Fourteen magnets spin around the stator of a small brushless motor. This part surrounds them, holds them against their outward pull and closes their magnetic circuit. All heights are from the motor's mounting face.

- Magnets: 7 mm long, 4.2 mm wide, 0.22 g each, from 6.4 to 13.4 mm high. Their outer faces lie on 26.36 mm diameter and their inner faces on 24.4 mm. Mean flux density is about 1 T.
- Stator: 24 mm diameter, fixed, over the same height.
- A cap closes the top. Its spigot is 26.36 mm across and reaches down to 11 mm, with teeth that stand between the magnets; its 29 mm rim rests at 15.2 mm.
- This part must stay above 5 mm, as the wires enter below that.
- Speed 46,000 rpm; dry air.
- Quantity: 40 a year.

The part must be magnetic, so it is steel; a free-cutting grade turns cleanly and is strong enough. Half of one magnet's flux passes along the wall: 1 T × 2.1 mm / 1.3 mm = 1.6 T, near the most that steel carries well. This sets the 1.3 mm wall, between a 26.4 mm bore and 29 mm outside.

At 46,000 rpm the ring's own mass gives 7,850 × 66.7² = 35 MPa, and the magnets add about 13 MPa. That is low for this steel.

A lip at the bottom, 0.8 mm high with a 25 mm bore, sets the magnets' height and clears the stator by 0.5 mm. The bore has a 0.3 mm lead-in for the cap and 0.04 mm of play for glue. Bore and outside are turned from tube in one chucking, so that they run true. Blackening guards against rust.

The part in CadQuery (millimetres):

```python
"""Rotor ring."""

import cadquery as cq

BELL_D, RING_Z, RING_TOP = 29, 5.6, 15.2
RING_ID, RING_LIP = 26.4, 25  # the ring's wall carries the magnets' flux at under 1.7 T
STATOR_Z = 6.4


def turned(points):
    """A half section, radius against height, revolved about z."""
    return cq.Workplane("XZ").polyline(points).close().revolve(360, (0, 0, 0), (0, 1, 0))


ring = turned([(RING_LIP / 2, RING_Z), (BELL_D / 2 - 0.2, RING_Z), (BELL_D / 2, RING_Z + 0.2), (BELL_D / 2, RING_TOP), (RING_ID / 2 + 0.3, RING_TOP),
               (RING_ID / 2, RING_TOP - 0.3), (RING_ID / 2, STATOR_Z), (RING_LIP / 2, STATOR_Z)])

result = ring
```
